Between a servo's crank and a sliding soil probe runs a connecting rod, 120 mm from pivot to pivot. Each pivot is a 6 mm pin in a dry plastic bush, 8 mm outside, with a 12 mm flange and 3 mm of body under it; the bush must sit firmly in the rod. The rod passes through a deck slot 5.5 mm wide, flat side along the slot, and swings in it. At the bottom of the stroke its upper pivot comes to 6.5 mm above the deck's fittings. It pushes with up to 32 N, outdoors and close to wet soil. Ten are made a year.

A push of 32 N on a long, thin piece makes buckling the question. A strip 8 × 2 mm, pinned at 120 mm, buckles at π² × 70,000 × 5.3 / 120² = about 256 N, eight times the load. So a flat bar of 2 mm 5052-H32 is enough, laser-cut and painted, and it passes the 5.5 slot with 1.7 mm on each side.

Both ends widen to eyes of 6 mm radius. That leaves 2 mm of metal round each 8 mm hole, backs the bush's whole flange, and keeps the upper eye 0.5 mm off the fittings below it.

The holes are reamed after cutting, because a laser's edge is too rough and tapered to grip a pressed plastic bush evenly. The bush's 3 mm body grips the sheet's full thickness and stands out 1 mm behind it.

The part in CadQuery (millimetres):

```python
"""Probe rod."""

import cadquery as cq

SHEET = 2  # the rod's thickness
PIVOT_HOLE = 8
EYE_R = 6
ROD_W = 8
PROBE_ROD_L = 120

length = PROBE_ROD_L
width = ROD_W
eyes = [(0, 0), (length, 0)]

rod = (
    cq.Workplane("XY")
    .box(length, width, SHEET, centered=(False, True, False))
    .pushPoints(eyes)
    .circle(EYE_R)
    .extrude(SHEET)
    .faces(">Z")
    .workplane(origin=(0, 0, SHEET))
    .pushPoints(eyes)
    .hole(PIVOT_HOLE)
)

result = rod
```
